Two wrist joints of a robot each need a pinion on the servo motor's shaft, 960 a year, to drive an 88-tooth spur wheel of module 1.5 at 96 mm centres with a ratio of 2.2. Taking the motor's mounting face as zero, the 19 mm shaft has a shoulder at 7 mm, ends at 40 mm and carries a 6 mm key whose top is 12 mm from the axis; a 28 mm washer and screw clamp from the shaft's end, the wheel's teeth lie from 23 to 39 mm, and the housing's pocket is 67 mm across. Peak torque is 24 N·m, speed stays under 3,900 rpm, reversals are constant, and the gears run in grease.

A ratio of 2.2 against 88 teeth means 40 teeth, 63 mm over the tips, which leaves 2 mm all round in the pocket. The teeth run from 21 to 41 mm, overhanging the wheel by 2 mm at each side so that small axial errors don't narrow the contact.

At 24 N·m the tooth force is 24 / 0.030 = 800 N. Over 16 mm of contact that bends the teeth to about 85 MPa. Constant reversals wear the flanks, so the steel is 16MnCr5, hobbed, case-hardened and then ground in the bore.

A 37 mm hub fills the space from the shaft's shoulder to the teeth. The far end stands 1 mm beyond the shaft, so the washer clamps the pinion and not the shaft. The keyway is broached right through.

The part in CadQuery (millimetres):

```python
"""Wrist pinion."""

import math
import cadquery as cq

LEAD_IN = 0.8
COLLAR = 7  # height of the shoulder on a motor's shaft
BACKLASH = 0.12

# motor shaft
shaft = 19
shaft_length = 40
key = 6
key_top = 12

# gear
module = 1.5
teeth = 40
z0 = 21
z1 = shaft_length + 1
tip = module * (teeth / 2 + 1)


def polar(radius, angle):
    return radius * math.cos(math.radians(angle)), radius * math.sin(math.radians(angle))


def toothed():
    """The outline of an involute gear of 20 degrees, with its first tooth on X."""
    pitch = module * teeth / 2
    base, root = pitch * math.cos(math.radians(20)), pitch - 1.25 * module

    def involute(radius):
        angle = math.acos(min(base / radius, 1))
        return math.tan(angle) - angle

    def flank(k, side, radius):
        half = (math.pi * module - 2 * BACKLASH) / (4 * pitch) + involute(pitch) - involute(radius)
        return polar(radius, k * 360 / teeth + side * math.degrees(half))

    outline = cq.Workplane("XY", origin=(0, 0, z0)).moveTo(*flank(0, -1, root))
    for k in range(teeth):
        if k > 0:
            outline = outline.lineTo(*flank(k, -1, root))
        outline = (
            outline
            .threePointArc(flank(k, -1, pitch), flank(k, -1, tip))
            .lineTo(*flank(k, 1, tip))
            .threePointArc(flank(k, 1, pitch), flank(k, 1, root))
        )
    return outline.close()


r = shaft / 2

piece = (
    cq.Workplane("XY", origin=(0, 0, COLLAR))
    .circle(r + 9)
    .extrude(z0 - COLLAR)
    .faces("<Z").edges().chamfer(1)
    .union(toothed().extrude(z1 - z0))
    .faces("<Z").workplane(origin=(0, 0, COLLAR)).hole(shaft)
    .faces("<Z").edges(cq.selectors.RadiusNthSelector(0)).chamfer(LEAD_IN)
)

# DIN 6885
keyway = cq.Workplane("XY").box(key_top + 0.3, key, z1, centered=(False, True, False))

result = piece.cut(keyway)
```
